Under the moving frame of a flight simulator, three steel joint blocks each gather the heads of two legs, and this part gives such a block a flat, exact seat on the frame's 50 mm square tube with its 4 mm wall. Taking the seat's centre as datum, the block's top is 72 x 40 mm, with two M8 screws coming up through it at 7.5 mm either side along its length and reaching 11 mm past its face, and two 6 mm dowels at 28 mm either side; the tube crosses this line at 90 degrees on one seat and at 30 degrees on the other two. Each leg can pull with 4.3 kN, mostly downward, so allow 8 kN on the pair; it works indoors, and 90 are needed a year.

The tube's 4 mm wall is too thin for an M8 thread under 8 kN, so the threads need metal of their own. I weld on a 12 mm plate of S355, the same steel as a frame tube would be, cut by laser and then drilled, tapped and reamed.

Twelve millimetres gives the threads one and a half diameters and takes the 11 mm of screw without touching the tube. The two screws see 8,000 / (2 x 36.6) = 109 N/mm².

At 76 x 48 mm the plate stands 2 and 4 mm outside the block, so the whole face bears. It also reaches past both sides of the tube whichever way the tube crosses, which leaves ledges for fillet welds. The dowel holes are reamed right through. On the seat that the tube crosses at 90 degrees they open 25 to 31 mm from the middle, right against the tube's side, and a fillet along it would run into them. There I stop the weld 10 mm either side of each hole's centre, and the four runs of 14 mm that remain are too short to be counted on. So on that seat I weld the plate's two long edges to the tube's underside as well, 34 mm each, on the flat between the tube's rounded corners. As 4 mm fillets with a 2.8 mm throat, full size to their ends, these two alone see 8,000 / (68 x 2.8) = 42 N/mm², which is little for S355. The model is the plate before welding, and a note beside its size gives these welds and where they stop. The corners are rounded 8 mm.

The model, in FreeCAD:

```python
"""Head pad."""

import FreeCAD as App
import Part
from FreeCAD import Vector

UP = Vector(0, 0, 1)
SIDES = (1, -1)

HEAD_SCREW_X = 7.5
HEAD_SCREW_D = 8
HEAD_DOWEL_X = 28
DOWEL_D = 6
HEAD_PAD = (76, 48, 12)  # where the tube crosses at 90 degrees, the welds along its sides stop 10 either side of a dowel hole's centre, and a 4 mm fillet, 34 long, joins each long edge to its underside
CORNER_R = 8


def plate(w, h, thickness, r):
    box = Part.makeBox(w, h, thickness, Vector(-w / 2, -h / 2, 0))
    corners = [e for e in box.Edges if abs(e.tangentAt(e.FirstParameter).z) > 0.99]
    return box.makeFillet(r, corners)


holes = []
for d, x in ((HEAD_SCREW_D, HEAD_SCREW_X), (DOWEL_D, HEAD_DOWEL_X)):
    for s in SIDES:
        holes.append(Part.makeCylinder(d / 2, HEAD_PAD[2], Vector(s * x, 0, 0), UP))

result = plate(*HEAD_PAD, CORNER_R).cut(holes)
Part.show(result)
```
